We need the crane attachment points for an uncrewed survey boat: four per boat, sixteen a year, all alike.

Each stands on the 2.5 mm aluminium deck directly above a hull's inner side plate, in line with that plate, and takes a 10 mm shackle. The slings hang upright from a spreader. The boat weighs up to 750 kg with instruments. Assume that two of the four lugs carry it all and double that for a jerk: 750 × 9.81 / 2 × 2 = 7.4 kN straight up on one lug. At the bow a sheet-metal gable stands 46 mm aft of the lug's middle, its lower edge 40 mm above the deck. Salt spray, and mooring lines dragged across it.

Since the pull is upright and straight over the side plate below, a flat plate on edge carries it without bending. I cut it by laser from 8 mm 5052 and weld it along its 90 mm foot, so the load spreads into deck and side plate: 7,400 / (90 × 8) = 10 MPa at the foot.

The 16 mm eye has room for the shackle's pin. Its centre is 30 mm above the deck, which leaves 22 mm under the hole for the shackle to swing. Above the hole there are 12 mm of metal, so tear-out stress is 7,400 / (2 × 12 × 8) = 39 MPa.

The sides slope in to a rounded top 50 mm high, so a dragged rope slides over it. The square edges that the laser leaves would chafe the rope, so both outer edges are rounded to 2 mm, all the way round above the foot, before the lug is welded on. This takes less than 2 of the 96 mm² above the hole, and the tear-out stress stays at 39 MPa. The foot reaches 45 mm from the middle, just inside the 46 mm to the gable.

The model, in CadQuery:

```python
"""Lifting lug."""

import math
import cadquery as cq

LIFT_LUG = (90, 30, 8)
LIFT_HOLE = 16
LIFT_RIM = 24
LIFT_EDGE = 2  # rounding that spares the mooring lines

length, height, thick = LIFT_LUG

profile = (
    cq.Sketch()
    .polygon([
        (-length / 2, 0),
        (length / 2, 0),
        (length / 2, 9),
        (0, height + LIFT_RIM * math.sqrt(2)),
        (-length / 2, 9),
        (-length / 2, 0),
    ])
    .vertices(">Y")
    .fillet(LIFT_RIM)
)

# stands on its edge along y = 0, straight over an inner side; takes a 10 mm shackle
lug = (
    cq.Workplane("XY")
    .workplane(offset=-thick / 2)
    .placeSketch(profile)
    .extrude(thick)
    .faces("|Z")
    .edges("not <Y")
    .fillet(LIFT_EDGE)  # all but the foot, which is welded
    .faces(">Z")
    .workplane(origin=(0, height, 0))
    .hole(LIFT_HOLE)
)

result = lug
```
